- Seat for the end link of an energy chain that feeds a moving carriage on a gantry.
- The link is 40 long and 61 wide, with a floor 5 thick. Two countersunk M6 x 12 screws hold it, 12 either side of the seat's middle, across the chain.
- One seat lies on the floor of a steel channel with 3 mm walls and 64 between its flanges, which rise 27 above that floor. Another closes the top of a 40 mm square steel tube with a 3 mm wall. The same piece should serve both.
- The chain and its leads pull with less than 100 N, reversing at every crossing.
- Wet hall with cement dust.
- 120 a year.

The screws reach 12 − 5 = 7 mm below the link. The channel's floor is only 3 mm thick, which is three turns of an M6 thread, so the pad has to provide the thread. I make it 8 thick: it takes the full 7, and no screw tip stands out below.

Across the chain it is 56 wide. That leaves 4 mm to each flange of the channel, which lets the pad drop in but is too narrow for a torch beside flanges 27 high. In the channel it is therefore welded along its two ends, across the chain, which lie open; two fillets with a throat of 2 and some 50 long carry the 100 N at about 0.5 MPa. Along the chain it is 50. On the 40 mm tube it therefore overhangs by 5 and 8, which gives a ledge for a fillet all round, and it closes the tube.

It is laser-cut from S235 plate, which welds to both seats. The two holes are drilled in a jig and tapped M6, 24 apart. Paint follows after welding.

The part in CadQuery (millimetres):

```python
"""Link pad."""

import cadquery as cq


def both(size):
    return (-size, size)


LINK_SCREW = 12
plate_x, plate_y, plate_t = 50, 56, 8
drilled = [(6, [(0, y) for y in both(LINK_SCREW)])]
corner = 2

piece = (
    cq.Workplane("XY")
    .rect(plate_x, plate_y)
    .extrude(plate_t)
    .edges("|Z")
    .fillet(corner)
)
for d, points in drilled:
    piece = piece.cut(cq.Workplane("XY").pushPoints(points).circle(d / 2).extrude(plate_t))

result = piece
```
